Bar-shaped manifolds outside the drum of a spin rinse dryer spray water or blow 80 °C nitrogen onto the wafers, and this part gives one manifold a flat, tight seat in a 36.2 × 190.2 mm opening of the drum, which has a 290 mm bore and a 2 mm wall of 316L. From the middle of the opening, eight outlets lie along the drum every 18 mm from −63 to +63 mm; they are gas jets, or nozzles with an 11 mm hexagon that reach 10 mm inward from the manifold's face, which lies 154.25 mm from the drum's axis on a gasket 1.25 mm thick. Eight M4 screws, 13 mm either side of the centre line at ±28 and ±84 mm, reach 5 mm past the gasket; a 260 mm rotor spins inside, and 600 pads are needed a year.

A 2 mm curved wall can neither seal a flat bar nor hold its screws, so the seat is a 36 × 190 × 10 mm block of 316L, welded into the opening. It is sawn from ground flat bar, so that only holes and threads are left for the mill before welding. The weld can bow the gasket face, though, and the gasket, 1.5 mm thick when free, gives only 0.25 mm: after welding the face is checked with a straightedge, and skimmed if it is out by more than 0.1 mm.

At 10 mm thick its outer face lies 153 mm from the axis, 6 mm above the drum's crown, so the manifold clears the wall. The inner face lies at 143 mm, 13 mm from the rotor.

The eight through holes are 13 mm, since a nozzle's hexagon measures 12.7 mm over its corners. They leave 5 mm of metal between them, and the nozzles' tips stay 1.25 mm inside. The M4 threads are 6.5 mm deep and their drillings end 2.1 mm short of the inner face, 1.1 mm at the drill's point, so no screw opens a leak into the bowl.

The model, in FreeCAD:

```python
"""Manifold pad. z = 0 on its inner face, 143 mm from the drum's axis, and z points outward; y runs along the drum."""

import FreeCAD as App
import Part
from FreeCAD import Vector

PAD_W = 36
PAD_L = 190
PAD_T = 10
JETS = [(0, -63 + 18 * i) for i in range(8)]
PAD_JET_D = 13
MANIFOLD_SCREWS = [(x, y) for x in (-13, 13) for y in (-84, -28, 28, 84)]
UP = Vector(0, 0, 1)
DOWN = Vector(0, 0, -1)
COARSE = {2: 0.4, 3: 0.5, 4: 0.7, 5: 0.8, 6: 1, 8: 1.25, 12: 1.75}


def at_z(points, z):
    return [Vector(x, y, z) for x, y in points]


def drill(shape, points, way, d, depth):
    return shape.cut([Part.makeCylinder(d / 2, depth, p, way) for p in points])


def thread_of(size):
    """Diameter, pitch and tap drill."""
    d, pitch = size if isinstance(size, tuple) else (size, COARSE[size])
    return d, pitch, round(d - pitch, 1)


def tap(shape, points, way, size, depth):
    """Blind threads, with the tap drill two pitches deeper. size: a coarse thread's diameter, or (diameter, pitch)."""
    d, pitch, core = thread_of(size)
    shape = drill(shape, points, way, d, depth)
    return drill(shape, points, way, core, depth + 2 * pitch)


pad = Part.makeBox(PAD_W, PAD_L, PAD_T, Vector(-PAD_W / 2, -PAD_L / 2, 0))
pad = drill(pad, at_z(JETS, 0), UP, PAD_JET_D, PAD_T)
pad = tap(pad, at_z(MANIFOLD_SCREWS, PAD_T), DOWN, 4, 6.5)

result = pad
Part.show(result)
```
